Design the lining between a centrifuge's swaying motor and the steel plate that limits its travel. The motor has an aluminium body 130 mm across and stands on rubber dampers. It must move freely in normal running, but the buckets may shift by 6 mm at most before it is stopped.

Heights count from the underside of the steel plate, on the motor axis. The dampers' middle is 122 mm below, the buckets' top edge 186 mm above, and the motor's straight side reaches 31 mm above. The plate is 6 mm thick with a 146.4 mm bore. It has three 5.5 mm holes on radius 81 at 90°, 210° and 330°, for M5 × 16 screws from below. A notch at 270° passes a sensor lead on radius 79; its plug needs a 9.5 mm hole, and the lead must stay off the steel.

It runs dry. Yearly need: 600.

A bore of 135 mm leaves 2.5 mm round the motor. When the motor tilts on its dampers and meets the ring's top edge, 17 mm up, the buckets' top edge moves 2.5 × 308 / 139 = 5.5 mm, inside the 6 mm allowed.

I turn the ring from acetal tube. Acetal slides dry and is softer than the motor's aluminium, so a touch doesn't score the body as bare steel would.

A spigot 146 mm across and 6 mm deep fills the plate's bore with 0.2 mm of play a side. It puts 5.5 mm of acetal between motor and steel, and the steel behind it takes the heavy load. Above the plate a flange 174 mm across and 11 mm high holds three M5 threads; the screws engage over 10 mm.

A 9.5 mm hole through the flange at 270° lets the sensor's plug pass and then holds its lead away from the plate's edge.

CAD program (build123d, mm):

```python
"""Stop ring."""

from math import cos, radians, sin
from build123d import *

STOP_T = 6
RING_R, RING_H, RING_SPIGOT, RING_SCREWS, RING_SCREW_R, LEAD_R, LEAD_HOLE = 87, 17, 73, (90, 210, 330), 81, 79, 9.5
MOTOR_R = 65
CUT = Mode.SUBTRACT


def polar(radius, angle):
    return radius * cos(radians(angle)), radius * sin(radians(angle))


def rod(d, start, end):
    way = Vector(end) - Vector(start)
    return Solid.make_cylinder(d / 2, way.length, Plane(start, z_dir=way))


def outline(points):
    """A flat face through corners (u, v) or (u, v, radius)."""
    face = Face(Wire.make_polygon([p[:2] for p in points]))
    for u, v, radius in (p for p in points if len(p) == 3):
        face = face.fillet_2d(radius, [face.vertices().sort_by_distance((u, v, 0))[0]])
    return face if face.normal_at().Z > 0 else -face


def turned(points):
    """A solid of revolution about Z through corners (r, z) or (r, z, radius)."""
    with BuildPart() as part:
        with BuildSketch(Plane.XZ):
            add(outline(points))
        revolve(axis=Axis.Z)
    return part.part


def bores(d, places, z0, z1, plane=Plane.XY):
    return [plane * rod(d, (*p, z0), (*p, z1)) for p in places]


RING_BORE = MOTOR_R + 2.5
RING_SIDE = [(RING_SPIGOT, 0), (RING_SPIGOT, STOP_T), (RING_R, STOP_T), (RING_R, RING_H)]

with BuildPart() as part:
    add(turned([(RING_BORE, RING_H), (RING_BORE, 0), *RING_SIDE]))
    add(bores(5, [polar(RING_SCREW_R, a) for a in RING_SCREWS], STOP_T, RING_H), mode=CUT)
    add(bores(LEAD_HOLE, [(0, -LEAD_R)], STOP_T, RING_H), mode=CUT)  # passes the rotor sensor's plug, and keeps its lead off the steel

result = part.part
```
